Please design the hand lever for a latch rod on a tool that sits inside a cylinder liner. Measure from the rod's axis. The rod's head is 13 mm across and 15 mm high, with a 6 mm reamed cross hole 9.5 mm above its underside. The hole is countersunk at 90 degrees to 8 mm where the lever enters. The face under the head is the nearest surface below.

The rod stands 72 mm from the axis of the bore, whose radius is 87.15 mm. The lever lies in a notch of the tool's body; towards the bore's axis, the notch's side is 14 mm from the rod's axis. At rest the lever points 77 degrees away from the direction to the bore's axis. It turns towards the wall and must be free up to 90 degrees. The fitter needs 1 N m at the rod with a light push of one or two fingers, in oil and grit. The lever must never work loose. Volume: 100 a year.

One turned piece of C45 steel does the job: a knurled pin pressed into the rod, a neck and a grip. It needs no screw that could loosen.

The pin is 6.02 mm in the 6 mm hole and stops 1 mm short of the head's far side, so nothing sticks out there. A 45 degree neck seats in the countersink. It sets the depth of pressing and supports the lever where it bends.

The grip is 9 mm thick and ends 39 mm from the rod's axis. Pushed at 35 mm, it needs 1 / 0.035 = 29 N. That bends the 6 mm pin at the bottom of the countersink to about 40 MPa. Turned to 90 degrees, the grip's outer edge is about 85.4 mm from the bore's axis, so it clears the wall by 1.7 mm; a much longer lever would touch. At rest the grip's inner edge reaches 12.9 mm from the rod's axis towards the bore's axis, so it clears the notch's side by 1.1 mm. Its lower side stays 5 mm above the face under the head. The free end is chamfered for the fingers.

The part in CadQuery (millimetres):

```python
"""Latch handle. z = 0 is the rod's axis, and z runs out along the lever, which lies level in use."""

import cadquery as cq

PIN_PRESS = 0.02
LATCH_HEAD_D = 13
HANDLE_D = 9
HANDLE_REACH = 39
HANDLE_PIN = 6


def section(outside, inside=None):
    """The half section between two outlines, to revolve."""
    inside = inside or [(0, outside[0][1]), (0, outside[-1][1])]
    return cq.Workplane("XZ").polyline([(d / 2, z) for d, z in outside + inside[::-1]]).close()


def peg(d, reach, pin, across):
    """The outline of a handle pressed through a round piece: a knurled pin, a 45 degree neck that seats in a countersink, and the grip."""
    neck = across / 2 - 1
    return [
        (pin - 0.6, 1 - across / 2),
        (pin + PIN_PRESS, 1.8 - across / 2),
        (pin + PIN_PRESS, neck + PIN_PRESS / 2),
        (d, neck + (d - pin) / 2),
        (d, reach - 1),
        (d - 2, reach),
    ]


HANDLE = peg(HANDLE_D, HANDLE_REACH, HANDLE_PIN, LATCH_HEAD_D)

result = section(HANDLE).revolve(360, (0, 0, 0), (0, 1, 0))
```
